- Job: turns the outer link of an underwater gripper's finger. A chain sprocket drives the shaft beside the finger, and the link sits on it in the middle.
- Datum: z = 0 at the link's middle.
- Link hub: z = -15 to 15, with a 28 mm hexagon bore.
- Bushes in the fork round it: 32 mm bore from z = 15.2 to 41.2, and 25 mm bore from -36.7 to -15.7.
- Sprocket hub: z = 43 to 77, with a 28 mm hexagon bore.
- Strut bush: 20 mm bore, z = 77.3 to 88.8.
- The shaft can only be fitted from the sprocket's side, with the link already in the fork.
- In a snatch, 513 N m of torque and 18.2 kN of chain pull at z = 60.
- Sea water, no grease; 16 needed a year.

Fitting from one side sets the order of diameters. The leading journal is 24.8 mm and passes the link's hexagon. The middle hexagon has its corners turned down to 31 mm, so it passes the 32 mm bush. The 31.8 mm journal follows and lies next to the chain, where the load is highest. The shaft stops when the ends of the middle flats meet the link.

Titanium stands the still water in the bushes. Both journals are turned in one holding, and the two hexagons are milled afterwards.

Torsion in the large journal is 16 × 513 N m / (π × 31.8³) = 81 MPa. The sprocket's hexagon is thinner, and bends as well: without the strut's help it reaches about 251 MPa in all, just under the yield of 275 MPa.

M6 threads in both ends hold washers. The one at z = -37 keeps the shaft in with 0.3 mm of play.

CAD program (build123d, mm):

```python
"""Knuckle shaft."""

import math
from build123d import *

END_THREAD = 14
JOINT_HEX = 28
HEX_PLAY = 0.08
JOINT_HEX_R = 15.5
KNUCKLE_HUB = 17
END_PLAY, BUSH_FLANGE, THIN_FLANGE = 0.3, 2, 1.5
CASING_CHAIN_Z = 60
KNUCKLE_D = 32
KNUCKLE_END_D = 25
PINION_END_D = 20
RUN_PLAY = 0.2
SHAFT_SHORT = 0.5
STRUT_T = 10
STRUT_Z = CASING_CHAIN_Z + KNUCKLE_HUB + END_PLAY + THIN_FLANGE
STRUT_OUT = STRUT_Z + STRUT_T + END_PLAY
TIP_W = 30
THREAD_PITCH = {3: 0.5, 4: 0.7, 5: 0.8, 6: 1, 8: 1.25, 10: 1.5}
LEAD_IN = 0.5


def polar(r, angle, about=(0, 0)):
    return (about[0] + r * math.cos(math.radians(angle)), about[1] + r * math.sin(math.radians(angle)))


def spaced(r, count, start=0):
    return [polar(r, start + 360 * k / count) for k in range(count)]


def broken(points):
    """A turned outline of (r, z) corners; a third figure chamfers that corner."""
    out = []
    for before, here, after in zip([points[-1], *points[:-1]], points, [*points[1:], points[0]]):
        if len(here) == 2:
            out.append(here)
            continue
        for other in (before, after):
            step = here[2] / math.dist(here[:2], other[:2])
            out.append((here[0] + (other[0] - here[0]) * step, here[1] + (other[1] - here[1]) * step))
    return out


def section(points):
    """The half section of a turned piece, to revolve about Z."""
    return Face(Wire.make_polygon([(r, 0, z) for r, z in broken(points)]))


def outline(points, plane=Plane.XY):
    """A face through (x, y) corners; a third figure rounds that corner."""
    corners = []
    for before, here, after in zip([points[-1], *points[:-1]], points, [*points[1:], points[0]]):
        p = Vector(*here[:2])
        if len(here) == 2:
            corners.append([p])
            continue
        a, b = (Vector(*before[:2]) - p).normalized(), (Vector(*after[:2]) - p).normalized()
        half = math.acos(a.dot(b)) / 2
        reach = here[2] / math.tan(half)
        corners.append([p + a * reach, p + (a + b).normalized() * (here[2] / math.sin(half) - here[2]), p + b * reach])
    edges = []
    for here, after in zip(corners, [*corners[1:], corners[0]]):
        if len(here) == 3:
            edges.append(Edge.make_three_point_arc(*here))
        if (here[-1] - after[0]).length > 1e-6:
            edges.append(Edge.make_line(here[-1], after[0]))
    face = Face(Wire(edges))
    return plane * (face if face.normal_at().Z > 0 else -face)


def hexagon(flats, z=0):
    return outline(spaced(flats / math.sqrt(3), 6), Plane.XY.offset(z))


def bore(points, at, way):
    """Takes the turned shape of (r, depth) corners out of the piece at each place, entering along way."""
    tool = Solid.revolve(section(points), 360, Axis.Z)
    add([Plane(p, z_dir=way).location * tool for p in at], mode=Mode.SUBTRACT)


def tapped(d, depth, at, way=(0, 0, -1)):
    """A blind thread, drilled three pitches deeper."""
    core, deep = (d - THREAD_PITCH[d]) / 2, depth + 3 * THREAD_PITCH[d]
    bore([(0, -1), (d / 2, -1), (d / 2, depth), (core, depth), (core, deep), (0, deep + 0.6 * core)], at, way)


UP = (0, 0, 1)


def mill_hexagon(flats, z0, z1):
    """Takes the six flats off a shaft between z0 and z1."""
    add(Solid.extrude(hexagon(flats + 12, z0) - hexagon(flats - HEX_PLAY, z0), (0, 0, z1 - z0)), mode=Mode.SUBTRACT)


CASING_HEX_FROM, CASING_HEX_TO = CASING_CHAIN_Z - KNUCKLE_HUB, CASING_CHAIN_Z + KNUCKLE_HUB - SHAFT_SHORT
STRUT_JOURNAL_R = (PINION_END_D - RUN_PLAY) / 2
CASING_END = [(JOINT_HEX_R, CASING_HEX_FROM), (JOINT_HEX_R, CASING_HEX_TO, 1), (STRUT_JOURNAL_R, CASING_HEX_TO), (STRUT_JOURNAL_R, STRUT_OUT, LEAD_IN), (0, STRUT_OUT)]
SLOT_HALF = TIP_W / 2 + 0.2 + BUSH_FLANGE
KNUCKLE_END_BUSH_L = 21
KNUCKLE_FROM = THIN_FLANGE - SLOT_HALF - KNUCKLE_END_BUSH_L - END_PLAY
KNUCKLE_SHAFT_SECTION = [(0, KNUCKLE_FROM), ((KNUCKLE_END_D - RUN_PLAY) / 2, KNUCKLE_FROM, 1), ((KNUCKLE_END_D - RUN_PLAY) / 2, -TIP_W / 2), (JOINT_HEX_R, -TIP_W / 2, 1),
                         (JOINT_HEX_R, TIP_W / 2), ((KNUCKLE_D - RUN_PLAY) / 2, TIP_W / 2 + LEAD_IN), ((KNUCKLE_D - RUN_PLAY) / 2, CASING_HEX_FROM - LEAD_IN), *CASING_END]

with BuildPart() as part:
    revolve(section(KNUCKLE_SHAFT_SECTION), Axis.Z)
    mill_hexagon(JOINT_HEX, -TIP_W / 2, TIP_W / 2)
    mill_hexagon(JOINT_HEX, CASING_HEX_FROM, CASING_HEX_TO)
    tapped(6, END_THREAD, [(0, 0, KNUCKLE_FROM)], UP)
    tapped(6, END_THREAD, [(0, 0, STRUT_OUT)])

result = part.part
```
